Inside each of a drone's four rotor arms, something has to hold an 85 g motor controller above the arm's 22 mm carbon tube and keep the arm's two shells in line; that makes 600 a year. Take the tube's axis and the controller's middle as datum. The controller is 26 wide and 76 long, and its base lies 14 above the axis, so that its heat sink stands out of an opening in the upper shell. It sticks down by its own tape. The 0.8 mm shells are 42 wide outside, reach from 17 below the axis to 35 above, and meet 10 above it; from 56 outboard they begin to widen. Leads up to 4 mm thick leave both ends of the controller 21 above the axis. In the rear arms, 2 and 3 mm leads also pass 15 to each side, 7 above the axis. Expect rotor vibration, 4 g and -20 to 50 °C.

At 4 g the controller pulls with only 3.3 N, so the shape follows from position and access. One sintered PA12 piece replaces two frames, a shelf and two seam strips that would have to be lined up in glue.

Two 4 mm formers stand 100 mm apart, just beyond the controller's ends. Each has a 22.3 mm hole for the tube and an outline about 0.2 mm inside the shells, which leaves a glue line. A shelf 22 mm wide and 2 mm thick joins them under the controller and clears the tube by 1 mm.

Along each side runs a rail, 8 mm high, 1.2 mm thick and 172 mm long, centred on the shells' seam. It lines the two edges up and turns a butt joint into a lap. A 30 x 13 mm window in each former passes the controller's leads. Side notches open into it, so the passing leads go through the window with their plugs and are then laid aside.

The model, in build123d:

```python
"""Controller cradle. y runs outboard along the tube's axis and z up; the controller's middle lies at y = 394."""

import math
from build123d import *

ROTOR_Y = 567
ARM_JOINT = 278
COLLAR = 24
ARM_WALL, ARM_PARTING, ARM_END = 0.8, 10, 944
ARM_ROOT = [(ARM_JOINT + COLLAR + 0.3, 21, -17, 35, 3.2, 4.6), (380, 21, -17, 35, 3.2, 4.6), (450, 21, -17, 35, 3.2, 4.6)]
REAR_ARM_ROWS = [*ARM_ROOT, (485, 24, -17, 32, 3, 4.6), (525, 36, -17, 28, 2.8, 5), (ROTOR_Y, 41, -17, 26, 2.6, 5), (609, 36, -17, 28, 2.8, 5), (650, 24, -16, 32, 3, 4.6),
                 (690, 21, -16, 34, 3.2, 4.4), (860, 19, -15, 28, 2.8, 3.2), (ARM_END, 18.5, -15, 27, 2.8, 2.8)]
RAIL = (8, 1.2)
CRADLE_RAILS = (308, 480)
ARM_TUBE = (22, 19)
CONTROLLER_Z = 14
FORMERS_Y = (342, 442)
SIDES = (1, -1)


def sin(angle):
    return math.sin(math.radians(angle))


def cos(angle):
    return math.cos(math.radians(angle))


def tan(angle):
    return math.tan(math.radians(angle))


def point(place, *at):
    return (place * Pos(*at)).position


def way(place, *along):
    return point(place, *along) - place.position


def block(x0, x1, y0, y1, z0, z1, place=Location()):
    return Solid.make_box(x1 - x0, y1 - y0, z1 - z0, Plane(place * Pos(x0, y0, z0)))


def root_of(f, low, high):
    for _ in range(32):
        middle = (low + high) / 2
        low, high = (middle, high) if f(middle) < 0 else (low, middle)
    return low


def blend(rows, keys):
    """A function that gives a row for any key, on curves that never overshoot the given rows."""
    steps = [b - a for a, b in zip(keys, keys[1:])]
    rates = [[(v - u) / h for u, v in zip(a, b)] for a, b, h in zip(rows, rows[1:], steps)]
    slopes = [rates[0], *([2 * p * q / (p + q) if p * q > 0 else 0 for p, q in zip(a, b)] for a, b in zip(rates, rates[1:])), rates[-1]]

    def row(key):
        k = sum(key > inner for inner in keys[1:-1])
        h = steps[k]
        t = (key - keys[k]) / h
        return [(1 + 2 * t) * (1 - t) ** 2 * a + t * (1 - t) ** 2 * h * p + t * t * (3 - 2 * t) * b + t * t * (t - 1) * h * q for a, b, p, q in zip(rows[k], rows[k + 1], slopes[k], slopes[k + 1])]
    return row


def spaced(rows, count, step):
    """So many rows, at even steps."""
    keys = [0]
    for a, b in zip(rows, rows[1:]):
        keys.append(keys[-1] + step(a, b))
    row = blend(rows, keys)
    return [row(keys[-1] * k / (count - 1)) for k in range(count)]


def spline(points):
    return Edge.make_spline(points, parameters=list(range(len(points))))


def loft_of(wires):
    return Solid.make_loft(wires, ruled=len(wires) == 2)


def quadrant(p, q, count):
    """Points on a^p + b^q = 1, from (0, 1) to (1, 0)."""
    turns = [90 * k / count for k in range(1, count)]
    reach = [root_of(lambda r: (r * sin(t)) ** p + (r * cos(t)) ** q - 1, 0, 1.5) for t in turns]
    return [(0, 1), *((r * sin(t), r * cos(t)) for r, t in zip(reach, turns)), (1, 0)]


def half_oval(y, half, high, n, base, draft=2):
    """Half of a rounded section across y, from rim to rim."""
    arc = quadrant(n, n, 8)
    lean = min(tan(draft) * abs(high), 0.3 * half)
    return [Vector(way * (half - lean * b) * a, y, base + high * b) for way, part in ((1, arc[:0:-1]), (-1, arc)) for a, b in part]


def oval_rows(rows, inset, count):
    rows = spaced(rows, count, lambda a, b: math.hypot(b[0] - a[0], 1.5 * (b[1] - a[1])))
    out = []
    for k, r in enumerate(rows):
        a, b = rows[max(k - 1, 0)], rows[min(k + 1, count - 1)]
        by = [inset * math.hypot(1, (b[i] - a[i]) / (b[0] - a[0])) for i in (1, 2, 3)]
        if r[1] - by[0] > 1.4 and min(ARM_PARTING - r[2] - by[1], r[3] - by[2] - ARM_PARTING) > 0.8:
            out.append((r[0], r[1] - by[0], r[2] + by[1], r[3] - by[2], r[4], r[5]))
    return out


def oval_line(row, side, gap=0):
    y, half, bottom, top, n_below, n_above = row
    base = ARM_PARTING + side * gap
    return half_oval(y, half, (top if side > 0 else bottom) - base, n_above if side > 0 else n_below, base)


def oval_solid(rows, inset=0, count=24):
    """A body along y through rounded sections."""
    return loft_of([Wire([spline(oval_line(r, 1)), spline(oval_line(r, -1))]) for r in oval_rows(rows, inset, count)])


ALONG_Y = Rot(-90, 0, 0)


def rounded(size, radius, at=(0, 0)):
    with BuildSketch() as sketch, Locations(at):
        RectangleRounded(size[0], size[1], radius)
    return sketch.sketch


def prism(sketch, z0, z1, place=Location()):
    return Solid.extrude(sketch.faces()[0].moved(place * Pos(0, 0, z0)), way(place, 0, 0, z1 - z0))


def peg(place, d, z0, z1):
    return Solid.make_cylinder(d / 2, z1 - z0, Plane(place * Pos(0, 0, z0)))


def cut(*tools):
    """Takes the tools out of the part that is being built."""
    add(list(tools), mode=Mode.SUBTRACT)


def former(rows, y0, y1, inset):
    row = blend(rows, [r[0] for r in rows])
    section = lambda r: Wire([spline(oval_line((r[0], r[1] - inset, r[2] + inset, r[3] - inset, *r[4:]), side)) for side in SIDES])
    return loft_of([section(row(y0)), section(row(y1))])


def rails(span):
    """Two strips along the inside of an arm's seam, which line up its covers and make their butt a lap."""
    outer, inner = (oval_solid(REAR_ARM_ROWS, ARM_WALL + 0.25 + wall, 36) for wall in (0, RAIL[1]))
    return (block(-50, 50, *span, ARM_PARTING - RAIL[0] / 2, ARM_PARTING + RAIL[0] / 2) & outer) - inner


def lead_notches():
    """In a former, open to its window, so that the tail's leads are laid in."""
    return [prism(rounded((5, 14), 2.4, (side * 15.3, -11.5)), 300, 900, ALONG_Y) for side in SIDES]


with BuildPart() as part:
    add([former(REAR_ARM_ROWS, y - 2, y + 2, ARM_WALL + 0.2) for y in FORMERS_Y])
    add([block(-11, 11, *FORMERS_Y, CONTROLLER_Z - 2, CONTROLLER_Z), *rails(CRADLE_RAILS).solids()])
    cut(peg(ALONG_Y, ARM_TUBE[0] + 0.3, 300, 500), prism(rounded((30, 13), 4, (0, -CONTROLLER_Z - 7)), 300, 500, ALONG_Y), *lead_notches())

result = part.part
```
